A bevel gear on a milling spindle has to be set along the shaft until it meshes correctly with its pinion. This part fills the space ahead of the gear and fixes that position.

- Fit over the shaft's 50 mm journal, between a flinger's flat face (81.5 mm across) and the gear's hub (68.5 mm across, with a 0.5 mm chamfer). Both have bore chamfers that reach 51 mm diameter. Two 5 mm wide keyways in the gear's bore open onto the hub's face and reach 54.6 mm diameter; their keys start 0.5 mm behind that face.
- Fill a nominal 1 mm, and be adjustable for each spindle to give 0.1 mm of backlash. The gear has a 27° pitch cone that narrows away from this part, and a 20° pressure angle.
- Carry the shaft nut's clamping force and 0.12 kN of gear thrust, at 10,000 rpm.
- Keep the gear square to the shaft.
- Quantity: 300 a year.

Backlash is set by thickness, so the part is one flat ring that the fitter grinds to suit. A single ring has two faces to keep clean and parallel; a pack of foils has many, and could tilt the gear.

It is parted from 42CrMo4 tube and ground parallel to a 1.4 mm blank, which the fitter grinds to 1 mm for a nominal spindle. Moving the gear along its axis changes the backlash by 2 × tan 20° × sin 27° = 0.33 mm per millimetre. Grinding off 0.1 mm therefore adds about 0.03 mm of backlash, which makes the adjustment easy to control.

Grinding can't reduce backlash, though, and a blank of 1 mm would have no stock for a spindle that needs a thicker ring. The blank is therefore 1.4 mm thick. The extra 0.4 mm can take up 0.4 × 0.33 = 0.13 mm of backlash, and still stays 0.1 mm clear of the gear's keys. That is more than the 0.1 mm wanted, so a nominal gear would bind on an unground blank. The fitter first measures the backlash over a thin setting ring of known thickness, then grinds the blank to suit.

The 50.03 mm bore slides over the journal. The 62 mm outside stays within the hub's flat face, and leaves a contact band of (62 − 51) / 2 = 5.5 mm beyond the neighbours' bore chamfers, narrowing to (62 − 54.6) / 2 = 3.7 mm at the gear's two keyways. The edges have no chamfers, so grinding doesn't alter the shape of the faces.

CAD program (CadQuery, mm):

```python
"""Gear shim."""

import cadquery as cq

BEARING_BORE = 50
RING_BORE = BEARING_BORE + 0.03  # slides over the journal
SHIM_D, SHIM_T = 62, 1  # ground to set the mesh
GRIND_STOCK = 0.4  # for a spindle that needs a thicker ring; 0.1 clear of the gear's keys

result = cq.Workplane("XY").circle(SHIM_D / 2).circle(RING_BORE / 2).extrude(SHIM_T + GRIND_STOCK)
```
